Inside a robot's control box, a 15 W computer sits in a small see-through case of its own. Design the case's back wall.

- The case's floor is 184 mm wide. Its two side walls, 3 thick, are flush with the floor's edges and stop 3 short of its rear edge.
- The lid rests 66.6 above the floor and is screwed down elsewhere; it must come off while this wall stays.
- A fan in the lid blows in up to 11 m³/h. Much of that air leaves here, and the wall should hardly slow it.
- Cables pass behind the wall, so no edge or screw may stand out.
- The computer's lights should be visible from behind.
- Dry, up to about 55 °C; no load but handling.
- Five a year.

With no load and a wish to see through it, a flat piece of clear 3 mm acrylic does the job. It fills the step that the side walls leave, covers their ends and is cemented to them and to the floor. Nothing stands out behind, and the lid stays free. At 184 × 66.6 mm it is exactly as wide as the floor and as high as the space under the lid.

Air sets the openings. Sixteen slots of 24 × 7 mm give about 2,500 mm². Even if the whole 11 m³/h left here, it would pass at only 1.2 m/s.

The slots stand in four columns and four rows, with 12 mm of material between columns and 5 mm between rows, enough for handling. Their round ends leave no sharp corner where acrylic would start to crack. The laser cuts outline and slots in one go.

CAD program (CadQuery, mm):

```python
"""Case back."""

import cadquery as cq

PCB = 1.6
CASE_W = 184
CASE_T = 3
LOW_STANDOFF = 10
TALL_STANDOFF = 55
CASE_WALL_H = LOW_STANDOFF + PCB + TALL_STANDOFF
CASE_VENT, CASE_VENT_X, CASE_VENT_Z = (24, 7), (38, 74), (74, 86)

back = (
    cq.Workplane("XY")
    .rect(CASE_W, CASE_WALL_H)
    .extrude(CASE_T)
    .faces(">Z")
    .workplane(origin=(0, 0, CASE_T))
    .rarray(CASE_VENT_X[1] - CASE_VENT_X[0], CASE_VENT_Z[1] - CASE_VENT_Z[0], 4, 4)
    .slot2D(*CASE_VENT)
    .cutThruAll()
)

result = back
```
